- Handle by which a laboratory user lifts a full vial tray with one hand, often in gloves.
- Datum: the flat face on which it stands, at the tray's axis, mm.
- Held from below by two 2.9 mm thread-forming screws at (0, ±30), which reach 8.4 above that face.
- A fixed ring surrounds it: inner radius 39.5, 11.3 high.
- A swinging turret passes 46 above the face.
- The loaded tray weighs 12 N; allow three times that for a jerk.
- Solvent on gloves may touch it.
- The tool may have no side actions. 600 a year.

A round cup, upside down, fills the ring and gives the hand a closed top. It is 76.8 mm across at the foot, 1.1 mm inside the ring, and 37.3 mm high, which leaves 8.7 mm under the turret.

A window 51 mm wide passes right through it, for fingers to hook in from either side. It rises to 31.3 mm, which leaves 20 mm open above the ring: enough for a large gloved finger, which is up to about 18 mm thick. With window and top 6.5 mm lower, only 13.5 mm would be open, 4.5 mm too little for that finger. The window runs out at the foot and widens downward; the mould's core forms it without a side action.

The two screw bosses stand just outside the window. Their holes are 13 mm deep, so the screws never bottom. Above the holes, though, the bosses are solid and 6 mm thick, which will sink two dimples into the 2.4 mm top. Deeper holes are no cure: up to the top they would need core pins 35 mm long and at most 2.4 mm thick, which the melt would bend. The dimples will show, but they weaken neither the hold nor the screws, and can stay. A jerk of 36 N puts 18 N on each screw, little for 8 mm of thread in acetal.

ABS doesn't stand the solvents: acetone, ethyl acetate or dichloromethane from a glove softens it and can crack the loaded bosses, and then the tray falls. The grip is moulded in acetal instead, which stands such splashes and holds the screws at least as well, in a tool cut for acetal's shrinkage of about 2%.

Walls are 2.4 mm with 0.75° draft, and the top edge is rounded 1.5 mm for the palm.

The model, in build123d, has the finished sizes; the tool adds the shrinkage:

```python
"""Tray grip, of acetal: solvent on gloves would crack ABS."""

from functools import cache
from math import radians, tan
from build123d import *

UP = (0, 0, 1)
DOWN = (0, 0, -1)
BACK = (0, 1, 0)
RIGHT = (1, 0, 0)
STANDING, HANGING = (Align.CENTER, Align.CENTER, Align.MIN), (Align.CENTER, Align.CENTER, Align.MAX)


def at_z(spots, z):
    return [(x, y, z) for x, y in spots]


def slope(angle):
    return tan(radians(angle))


wall, draft_angle = 2.4, 0.75
root_r = wall / 2  # the radius of inside corners between walls
boss_d, boss_pilot = 6, 2.3  # for 2.9 mm thread-forming screws
tray_z = 63
collar_t = 2.2
grip_r, grip_top, grip_notch, grip_screws = 38.4, 102.5, (51, 96.5), [(0, -30), (0, 30)]  # the notch leaves 20 above the ring for a gloved finger


def seat(point, way=UP):
    """A place on a face that looks that way."""
    return Location(Plane(point, z_dir=way))


def pilots(points, way, depth, d=boss_pilot):
    """Cored holes for thread-forming screws, with draft."""
    with Locations(*[seat(p, way) for p in points]):
        Cone(d / 2 + 0.05 - depth * slope(0.6), d / 2 + 0.05, depth, align=HANGING, mode=Mode.SUBTRACT)


def posts(spots, r, z0, z1, lean=0.0, mode=Mode.ADD):
    """Round posts from z0, where their radius is r, up to z1; they widen upward by lean."""
    with Locations(*at_z(spots, z0)):
        if lean:
            Cone(r, r + (z1 - z0) * slope(lean), z1 - z0, align=STANDING, mode=mode)
        else:
            Cylinder(r, z1 - z0, align=STANDING, mode=mode)


def outline(points, plane=Plane.XY):
    """A closed outline; a third number rounds that corner."""
    with BuildSketch(plane) as sketch:
        corners = [p[:2] for p in points]
        area = sum(a[0] * b[1] - a[1] * b[0] for a, b in zip(corners, corners[1:] + corners[:1]))
        Polygon(*(corners if area > 0 else corners[::-1]), align=None)
        for x, y, *r in points:
            if r:
                fillet(sketch.vertices().sort_by_distance((x, y, 0))[0], r[0])
    return sketch.sketch


def symmetric(half):
    """The right half of an outline, and its mirror image."""
    return half + [(-x, *rest) for x, *rest in reversed(half)]


def turned(profile, mode=Mode.ADD):
    """Revolves a profile of (radius, z) about z."""
    revolve(outline(profile, Plane.XZ), Axis.Z, mode=mode)


def notch(width, height, plane, depth):
    """A window that is open below and widens that way, as the mould needs it."""
    with BuildPart() as cutter:
        flare = (height + 2) * slope(3)
        extrude(outline(symmetric([(width / 2 + flare, -2), (width / 2, height, 2)]), plane), depth)
    return cutter.part


def grip_window():
    return notch(grip_notch[0], grip_notch[1] - tray_z - collar_t, Plane((-3 * grip_r, 0, 0), x_dir=BACK, z_dir=RIGHT), 6 * grip_r)


@cache
def make_grip():
    h = grip_top - tray_z - collar_t
    r = grip_r - h * slope(draft_angle)
    with BuildPart() as grip:
        turned([(grip_r, 0), (r, h, 1.5), (0, h), (0, h - wall), (r - wall, h - wall, root_r), (grip_r - wall, 0)])
        add(grip_window(), mode=Mode.SUBTRACT)
        posts(grip_screws, boss_d / 2 - 0.2, 0, h - 1, 0.5)
        pilots(at_z(grip_screws, 0), DOWN, 13)
    return grip.part


result = make_grip()
```
